Inside the foot part of a leg brace, the heel sits in a thin aluminium cup, with rivet heads on the inner face of the wall away from the other leg. Please design the soft lining between cup and heel. Five a year.

Measure forward from the ankle axis and up from the cup's underside. The cup is 71 mm wide inside. Its back is a half circle centred 17 mm behind the ankle, its walls run straight forward from there to 18 mm ahead of the ankle, and its rim is at 30 mm. Further forward the walls spread a little, and the rim slopes down to 3 mm at 114 mm ahead of the ankle. The layers under the foot fill it up to 8.1 mm.

Three rivet heads, 8 mm across and 0.7 mm high, stand at 6.5 mm behind and ahead of the ankle, 12.5 mm up, and at the ankle, 23 mm up. The heel needs 68 mm of clear width. It is worn in a shoe, with sweat and a little rubbing at each step.

The widths leave (71 - 68) / 2 = 1.5 mm on each side, so the lining is 1.5 mm foam: closed-cell EVA, which soaks up no sweat and can be cut by laser. Over the rivet heads only 1.5 - 0.7 = 0.8 mm is left, so there the foam is squeezed to about half, and still covers them with soft material.

It is one strip, 23 mm high round the heel and lower towards its ends, cut flat by laser and bent round the heel as it is glued in. A strip needs no mould, and one piece has no seam at the back of the heel, where it would rub.

It stands on the layers under the foot, and round the heel it reaches from 8.2 to 31.2 mm. The lowest rivet heads begin at 8.5 mm and the highest ends at 27 mm, so all three are covered. At the top the foam rises 1.2 mm above the metal rim and keeps that edge off the skin.

The strip's ends lie 96 mm ahead of the ankle. The rivet heads alone would let it stop at 15 mm, 4.5 mm past the foremost one, but the metal rim runs on beside the foot, and would be bare for 81 mm. It sinks to the layers under the foot at 18 + (30 - 8.1) x 96 / 27 = 96 mm. From 18 mm on, the strip's top edge slopes with the rim and stays 1.2 mm above it. In the cup's drawing each wall has spread by 5.4 mm at 96 mm, and the strip follows it. The tips are only 1.1 mm high and have almost no wall to hold to, so there the lower edge is glued to the layers under the foot as well.

The part in FreeCAD (millimetres):

```python
"""Heel liner, bent as it lies in the cup. x runs forward from the ankle axis; z = 0 is its lower edge, 8.2 above the cup's underside."""

import FreeCAD as App
import Part
from FreeCAD import Vector

FOOT_W = 76
FOOT_WALL = 2.5
HEEL_X = -17
HEEL_LINER_T = 1.5
HEEL_LINER_H = 23
HEEL_LINER_END = 96  # here the cup's rim sinks to the layers under the foot
HEEL_CUP_H = 30
HEEL_CUP_TOP = 18  # from here the walls spread and the rim slopes down
HEEL_CUP_END = 114
FOOT_FLOOR = 3  # the rim's height at the cup's end
WALL_SPREAD = 5.4  # of each wall, at the liner's ends


def heel_outline(inset, end):
    r = FOOT_W / 2 - inset
    walls = Part.makePolygon([
        Vector(HEEL_X, -r, 0),
        Vector(HEEL_CUP_TOP, -r, 0),
        Vector(end, -r - WALL_SPREAD, 0),
        Vector(end, r + WALL_SPREAD, 0),
        Vector(HEEL_CUP_TOP, r, 0),
        Vector(HEEL_X, r, 0),
    ])
    heel = Part.Arc(Vector(HEEL_X, r, 0), Vector(HEEL_X - r, 0, 0), Vector(HEEL_X, -r, 0)).toShape()
    return Part.Face(Part.Wire(walls.Edges + [heel]))


liner = heel_outline(FOOT_WALL, HEEL_LINER_END).extrude(Vector(0, 0, HEEL_LINER_H))
liner = liner.cut(heel_outline(FOOT_WALL + HEEL_LINER_T, HEEL_LINER_END).extrude(Vector(0, 0, HEEL_LINER_H)))

# the top edge slopes with the rim
above_rim = Part.Face(Part.makePolygon([
    Vector(HEEL_CUP_TOP, -FOOT_W, HEEL_LINER_H),
    Vector(HEEL_CUP_END, -FOOT_W, HEEL_LINER_H - HEEL_CUP_H + FOOT_FLOOR),
    Vector(HEEL_CUP_END, -FOOT_W, 2 * HEEL_LINER_H),
    Vector(HEEL_CUP_TOP, -FOOT_W, 2 * HEEL_LINER_H),
    Vector(HEEL_CUP_TOP, -FOOT_W, HEEL_LINER_H),
])).extrude(Vector(0, 2 * FOOT_W, 0))

result = liner.cut(above_rim).removeSplitter()
Part.show(result)
```
